The frame that lifts a conveyor's boom has two identical side members, each running from a pivot under the boom to the wheel axle. Both ends join round sleeves of 51 mm outside diameter, whose axes run straight across the machine, 2,360 mm apart. The member's middle line is 428 mm from the machine's centreline at the pivot and 625 mm at the axle.

Cross members butt on its inner face: one 80 mm wide and 50 mm high, 440 mm from the pivot, and two 40 mm square ones at 1,630 and 1,770 mm. A 40 mm square diagonal also ends there, 520 mm from the pivot on one member and 1,570 mm on the other. The lifting rope pulls on the 80 mm wide member. At the overload cut-out this bends one leg with up to 2.8 kN m at that place, upward out of the frame's plane, and loads it with about 7 kN lengthways. The machine lives outdoors; 600 legs a year.

Bending decides the section. A 50 × 50 × 4 square tube has a section modulus of about 9.5 cm³, so 2.8 kN m gives 295 MPa, plus 10 MPa from the lengthways load. S235 would yield, so the leg is S355, with a margin of only about 15 %. That makes the overload cut-out essential. A square tube also gives the cross members a flat face to butt on, and is nearly as high as the sleeves.

It is sawn and notched from stock, 2,342 mm long. The leg leans 4.8° against the machine's centreline, so both ends are mitred by that angle to lie parallel to the sleeves.

Each end stops 13 mm short of the sleeve's axis and has a saddle of 25.5 mm radius, so it seats round the sleeve and sets itself in the jig. At the top and bottom walls a groove stays open for the weld.

CAD program (FreeCAD, mm):

```python
"""Low leg.

The origin is on its middle line at the pivot end, 13 short of the pivot's axis. y runs along the leg to the axle,
z is square to the frame, and the machine's centreline lies toward -x. u is the distance from the pivot's axis, along that centreline.
"""

import math
import FreeCAD as App
import Part
from FreeCAD import Vector

PIVOT_X = 428
SLEEVE_D = 51
LEG, LEG_T, LEG_SHORT = 50, 4, 13
LOW_L, LOW_AXLE_X = 2360, 625
WHEEL_X = 848


def sin(angle):
    return math.sin(math.radians(angle))


def tan(angle):
    return math.tan(math.radians(angle))


def heading(start, end):
    return math.degrees(math.atan2(end[1] - start[1], end[0] - start[0]))


def rounded_bar(width, height, radius, y, length):
    """A bar along y from y, with its long edges rounded."""
    bar = Part.makeBox(width, length, height, Vector(-width / 2, y, -height / 2))
    return bar.makeFillet(radius, [e for e in bar.Edges if e.BoundBox.YLength > length / 2])


def member(start, end, start_cut, end_cut, size, height, wall):
    """A box tube along y, as long as from start to end and mitred to lines of those headings."""
    length, turn = math.dist(start, end), heading(start, end) - 90
    first, last = size * tan(start_cut - turn), size * tan(end_cut - turn)
    outer = rounded_bar(size, height, 2 * wall, -2 * size, length + 4 * size)
    inner = rounded_bar(size - 2 * wall, height - 2 * wall, wall, -3 * size, length + 6 * size)
    points = [(-size, -first), (size, first), (size, length + last), (-size, length - last)]
    outline = Part.makePolygon([Vector(x, y, -size) for x, y in [*points, points[0]]])
    mitred = Part.Face(outline).extrude(Vector(0, 0, 2 * size))
    return outer.cut(inner).common(mitred)


def laid(start, end):
    """Where such a tube lies in its frame."""
    return App.Placement(Vector(*start, 0), App.Rotation(Vector(0, 0, 1), heading(start, end) - 90))


LOW_LEG = ((PIVOT_X, 0), (LOW_AXLE_X, LOW_L))


def on_leg(leg, u, side=1, inset=LEG / 2):
    """The point at u on a leg's inner face, or on its middle line."""
    (x0, _), (x1, length) = leg
    return (side * (x0 + (x1 - x0) * u / length - inset / sin(heading(*leg))), u)


LOW_LEG_ENDS = (on_leg(LOW_LEG, LEG_SHORT, inset=0), on_leg(LOW_LEG, LOW_L - LEG_SHORT, inset=0))
ends = LOW_LEG_ENDS
wall = LEG_T
sleeve_us = (0, LOW_L)

leg = member(*ends, 0, 0, LEG, LEG, wall)
for u in sleeve_us:  # saddles for the sleeves
    sleeve = Part.makeCylinder(SLEEVE_D / 2, WHEEL_X)
    sleeve.Placement = laid(*ends).inverse() * App.Placement(Vector(0, u, 0), App.Rotation(Vector(0, 1, 0), 90))
    leg = leg.cut(sleeve)

result = leg
Part.show(result)
```
